In a palletizing robot, levelling rods swing on pins that stand out from one side of a casting, and each pin takes up to 11 kN across it, in either direction. Measured from the casting's face, which has a 50 mm bore at least 26 deep and four M8 threads on an 80 mm circle, the rod's eye reaches from 17 to 77 mm; in it a 50 × 62 × 7 shaft seal lies from 18.5 to 25.5, and two taper roller bearings 32008 (40 × 68 × 19), back to back with 4 mm between them, from 26.5 to 68.5. A slotted nut M35 × 1.5, 11 wide, sets their preload, and the eye's cap leaves room up to 81 mm; the yearly need is 800 pins, greased and working in cement dust.

The pin is a cantilever, but a short one. With 11 kN at the bearings' middle, 21 mm from the shoulder, the 40 mm journal sees 11,000 × 21 / 6,280 = 37 MPa. The bearing's bore sets the diameter, not strength.

I turn it from 42CrMo4 in one piece. A 50 mm pilot, 24 long, enters the casting, and a flange of 100 × 14 takes the four screws with sunk heads. That leaves 3 mm between flange and eye. The next step, 50 across, is the seal's land; it is hardened and ground, because dust would wear a soft one. It ends at 26.5 as the shoulder for the first inner ring.

The journal is ground for a tight fit. It ends 3 mm inside the second bearing, where the thread's relief begins, so the nut always presses on the ring and never on the pin. The thread's end, at 80.5, just clears the cap.

The part in build123d (millimetres):

```python
"""Rod pin."""

import math
from build123d import *

CLEAR = {3: 3.4, 4: 4.5, 5: 5.5, 6: 6.6, 8: 9, 10: 11, 12: 13.5, 16: 17.5, 20: 22}
COUNTERBORE = {6: 11, 8: 15, 10: 18, 12: 20, 16: 26}
PLAY = 0.04
TIGHT = 0.025


def polar(r, angle, about=(0, 0)):
    return about[0] + r * math.cos(math.radians(angle)), about[1] + r * math.sin(math.radians(angle))


def ring(count, r, start=0, about=(0, 0)):
    return [polar(r, start + 360 * k / count, about) for k in range(count)]


BEARINGS = {32008: (40, 68, 19, 19, 14.5, 6.6, 22, 12.36, 13.86, -114.3),
            30210: (50, 90, 21.75, 20, 17, 9.4, 20, 14.12, 16, -128),
            30214: (70, 125, 26.25, 24, 21, 12.9, 20, 14.14, 16, -179.9)}
EYE_W = 60
EYE_BORE = [(68, 46), (65, 51.5), (62, 58.5), (56, EYE_W)]
PIN_FLANGE_D, PIN_FLANGE_T, PIN_PILOT_D, PIN_PILOT_L, PIN_SCREWS, PIN_GAP = 100, 14, 50, 24, ring(4, 40, 45), 3
ROD_BEARING = 32008
PIVOT_BEARING = 30210
ROD_SEAL = (50, 62, 7)
ROD_SLEEVE_L = 4
NUTS = {ROD_BEARING: (35, 50, 11), PIVOT_BEARING: (45, 62, 12)}  # self-locking slotted nuts: thread, outside, width; their sockets enter the bores
NUT_PITCH = 1.5
NUT_RELIEF = 3


def contour(*nodes):
    """A closed outline, counter-clockwise. (x, y, r) is a corner rounded by r; With any fourth item, as in (x, y, r, True), the outline wraps the circle of radius r about that point."""
    centres = [Vector(n[0], n[1]) for n in nodes]
    radii = [n[2] if len(n) > 3 else 0 for n in nodes]
    runs = []
    for k, a in enumerate(centres):
        b, ra, rb = centres[(k + 1) % len(nodes)], radii[k], radii[(k + 1) % len(nodes)]
        way = (b - a).normalized().rotate(Axis.Z, math.degrees(math.asin((ra - rb) / (b - a).length)))
        out = Vector(way.Y, -way.X)
        runs.append([a + out * ra, b + out * rb, way])
    for k, node in enumerate(nodes):
        if len(node) == 3:
            back = node[2] * math.tan(math.radians(runs[k - 1][2].get_angle(runs[k][2])) / 2)
            runs[k - 1][1] -= runs[k - 1][2] * back
            runs[k][0] += runs[k][2] * back
    with BuildSketch() as sketch:
        with BuildLine():
            for before, run in zip(runs[-1:] + runs, runs):
                if (run[0] - before[1]).length > 1e-6:
                    TangentArc(before[1], run[0], tangent=before[2])
                Line(run[0], run[1])
        make_face()
    return sketch.sketch


def turned(*profile):
    """The solid that a half section of (radius, z) sweeps about Z."""
    with BuildPart() as part:
        with BuildSketch(Plane.XZ):
            add(contour(*profile))
        revolve(axis=Axis.Z)
    return part.part


def shaft(*steps, start=0):
    """Steps of (diameter, length) up from start."""
    profile, z = [(0, start)], start
    for d, length in steps:
        profile += [(d / 2, z), (d / 2, z + length)]
        z += length
    return turned(*profile, (0, z))


def on(z, points, side=1):
    """Places at points of the face at z; side tells the way that the face looks."""
    return [Location(Plane(origin=(x, y, z), x_dir=(1, 0, 0), z_dir=(0, 0, side))) for x, y in points]


def rims(part, *spots):
    """The round edges of a turned part at these (diameter, z)."""
    return [e for e in part.edges().filter_by(GeomType.CIRCLE) for d, z in spots
            if abs(2 * e.radius - d) < 0.005 and (e.arc_center - Vector(0, 0, z)).length < 0.01]


def bore_of(number):
    return BEARINGS[number][0]


def width_of(number):
    return BEARINGS[number][2]


def first_back(number, steps):
    """How deep the back of the first inner ring lies in a stepped bore whose shoulder holds the outer ring's front."""
    return steps[0][1] - BEARINGS[number][4] + width_of(number)


def journal(number, sleeve):
    """The steps that take two bearings, their sleeve and the nut; the thread's relief lies inside the second bearing."""
    thread, _, wide = NUTS[number]
    return (bore_of(number) + TIGHT, 2 * width_of(number) + sleeve - NUT_RELIEF), (thread - 1.6 * NUT_PITCH, NUT_RELIEF), (thread, wide + 1)


ROD_JOURNAL = journal(ROD_BEARING, ROD_SLEEVE_L)
PIN_SHOULDER = PIN_FLANGE_T + PIN_GAP + EYE_W - first_back(ROD_BEARING, EYE_BORE)
PIN_TOP = PIN_SHOULDER + sum(long for _, long in ROD_JOURNAL)


def lead_ins(part, steps, shoulder, top):
    """Chamfers the ends of a journal and of its thread."""
    chamfer(rims(part, (steps[0][0], shoulder + steps[0][1]), (steps[-1][0], top)), 1)


with BuildPart() as pin:
    add(shaft((PIN_PILOT_D - PLAY, PIN_PILOT_L), (PIN_FLANGE_D, PIN_FLANGE_T), (ROD_SEAL[0], PIN_SHOULDER - PIN_FLANGE_T), *ROD_JOURNAL, start=-PIN_PILOT_L))
    chamfer(rims(pin, (PIN_PILOT_D - PLAY, -PIN_PILOT_L), (PIN_FLANGE_D, PIN_FLANGE_T), (ROD_SEAL[0], PIN_SHOULDER)), 1)
    lead_ins(pin, ROD_JOURNAL, PIN_SHOULDER, PIN_TOP)
    with Locations(*on(PIN_FLANGE_T, PIN_SCREWS)):
        CounterBoreHole(CLEAR[8] / 2, COUNTERBORE[8] / 2, 8.5, PIN_FLANGE_T)

result = pin.part
```
